Two 6203 bearings sit side by side on a 17 mm axle (17.01 at the seats). Their outer rings are held 6 mm apart by a ring that is already designed; a web inside it leaves a 24 mm hole, and the ring itself lies loose in the housing, 39.8 mm in a 40 mm bore. I need the matching piece between the inner rings, which are about 24.4 mm across at their faces. The axle nut clamps the whole stack through it; allow 10 kN. It turns with the axle and must not touch the web. Note the assembly: both bearings and spacers go into the housing first, and the axle is pushed through last, blind, so it has to find its way through your part. The space is sealed and dry. Two per robot, 600 a year.

The length must equal the outer ring's 6 mm, or the nut would load the balls sideways. So this is a plain sleeve, turned from 6061 bar, parted off and faced to length.

Its outside is 23 mm, 0.5 mm clear of the web all round when both are centred. In service the web's ring can lie 0.1 mm off the axis and the sleeve as much the other way on its axle, which still leaves 0.3 mm. Until the axle arrives, the sleeve rests in the web, and the web's ring lies 0.1 mm low in the housing, so the sleeve hangs 0.6 mm off the axis. The bore is 17.2 mm, about 0.1 mm clear of the axle a side, so its edge stands some 0.5 mm in the axle's way. A 0.8 mm chamfer catches that and lifts the sleeve to the middle. Both ends have it, so it cannot go in the wrong way round.

The chamfers leave a face from 18.8 to 23 mm, or 138 mm². At 10 kN it carries 72 MPa, which 6061-T6 bears easily.

CAD program (build123d, mm):

```python
"""Inner spacer."""

from build123d import *

BEARING_BORE = 17
SPACER_L = 6
Z = Vector(0, 0, 1)
O = Vector(0, 0, 0)
ON = (Align.CENTER, Align.CENTER, Align.MIN)
ADD = Mode.ADD
CUT = Mode.SUBTRACT


def at(point, way=Z, across=None):
    """A place whose z axis points along way."""
    return Plane(origin=tuple(point), z_dir=way, x_dir=across).location


def boss(points, way, d, length, mode=ADD):
    with Locations(*[at(p, way) for p in points]):
        Cylinder(d / 2, length, align=ON, mode=mode)


def bore(points, way, d, depth):
    boss(points, way, d, depth, CUT)


def lead_in(points, way, d, mouth):
    """A 90 degree countersink from mouth down to d."""
    with Locations(*[at(p, way) for p in points]):
        Cone(mouth / 2, d / 2, (mouth - d) / 2, align=ON, mode=CUT)


def ring(inside, outside, length):
    with BuildPart() as sleeve:
        boss([O], Z, outside, length)
        bore([O], Z, inside, length)
    return sleeve.part


with BuildPart() as spacer:
    add(ring(BEARING_BORE + 0.2, 23, SPACER_L))
    for z, way in ((0, Z), (SPACER_L, -Z)):
        lead_in([(0, 0, z)], way, BEARING_BORE + 0.2, BEARING_BORE + 1.8)

result = spacer.part
```
